- Closes the opening in a delivery robot's top cover through which the battery and fuses are reached.
- Datum: the cover's flat face, middle of the opening.
- Opening: 240 (x) x 288 mm, corners R20. A rim 2 mm thick and 3 mm high stands round it.
- M4 inserts, flush with the face, at x ±133, y 0.
- Drinks are spilt from the shelf above and wiped up. Nothing may run into the opening.
- Height free above the face: 45 mm.
- Carries no load but a wiping hand.
- Opened a few times a year with a hand tool; visible when the shelf is off.
- 3,000 a year, up to 40 °C.

Liquid on the cover must meet the rim before it meets the opening, so the hatch is a shallow lid that reaches over the rim and down to the face outside it. Its skirt stands 3 mm clear of the rim, and its roof 5 mm above it. A spill would have to pass under the skirt and climb 3 mm.

Both gaps are this wide because in a narrow one liquid climbs by itself. With the skirt only 0.8 mm clear of the rim, a drink mixed with cleaner (0.03 N/m, wetting the plastic) would rise 2 × 0.03 / (1000 × 9.81 × 0.0008) = 0.0076 m, or 7.6 mm. It would get over the rim and fill a gap of 0.3 mm under the roof, and a wiping hand would then squeeze it into the opening. With the skirt 3 mm clear of the rim, the same liquid rises 2 × 0.03 / (1000 × 9.81 × 0.003) = 0.002 m, or 2 mm, and stays below the rim's top. The 5 mm between rim and roof are too wide a gap to fill this way if some splashes up. The skirt's outside lies at x ±(120 + 2 + 3 + 2.5) = ±127.5, clear of the 7.6 mm screw heads, which begin at 133 - 3.8 = 129.2. The lid stands 3 + 5 + 2.5 = 10.5 mm above the face, where 45 mm are free.

I mould it in PC-ABS with a 2.5 mm wall. The sides have 2° of draft and the top edge is rounded with 2 mm, which also makes it easy to wipe.

Two ears, 20 mm wide, run out to x ±140 and take the screws. They lie outside the rim, so no screw hole leads into the opening. Each ear is 2.5 mm thick and lies flat on the cover, so the screws don't bend the lid.

CAD program (CadQuery, mm):

```python
"""Battery hatch, drawn in its place on the robot: the cover's flat face is z = 246, the middle of the opening x = 0, y = 44."""

import cadquery as cq

SIDES = (1, -1)  # right, left
WALL = 2.5
CLEAR = {3: 3.4, 4: 4.5, 5: 5.5, 6: 6.6, 8: 9}  # ISO 273 clearance holes


def both_sides(points):
    """Points of the right side, and their mirror images on the left."""
    return [(s * p[0], *p[1:]) for s in SIDES for p in points]


LID_TOP = 246
BAY_HALF, BAY_Y, BAY_R, BAY_RIM = 120, (-100, 188), 20, 3  # hatch over the battery and the fuses, under the bottom shelf
RIM_T, SKIRT_GAP, ROOF_GAP = 2, 3, 5  # gaps to the rim, too wide for a spill to climb over it by itself
BAY_SCREWS = both_sides([(BAY_HALF + 13, sum(BAY_Y) / 2)])


def drafted(width, length, r, height, degrees):
    """A rounded rectangle drawn up from the top cover's face, narrowing by its draft."""
    outline = cq.Sketch().rect(width, length).vertices().fillet(r)
    return (
        cq.Workplane("XY", origin=(0, sum(BAY_Y) / 2, LID_TOP))
        .placeSketch(outline)
        .extrude(height, taper=degrees)
    )


def bay(grow, top):
    """The opening over the battery and the fuses, grown sideways; heights count from the top cover's face."""
    return drafted(2 * (BAY_HALF + grow), BAY_Y[1] - BAY_Y[0] + 2 * grow, BAY_R + grow, top, 2)


def hatch_body(wall=0):
    return bay(RIM_T + SKIRT_GAP + WALL - wall, BAY_RIM + ROOF_GAP + WALL - wall)


x, y = BAY_SCREWS[0]
ears = drafted(2 * (x + 7), 20, 6, WALL, 2)
holes = (
    cq.Workplane("XY", origin=(0, 0, LID_TOP))
    .pushPoints(BAY_SCREWS)
    .circle(CLEAR[4] / 2)
    .extrude(10, both=True)
)

hatch = (
    hatch_body()
    .faces(">Z")
    .edges()
    .fillet(2)
    .union(ears)
    .cut(hatch_body(WALL))
    .cut(holes)
)

result = hatch
```
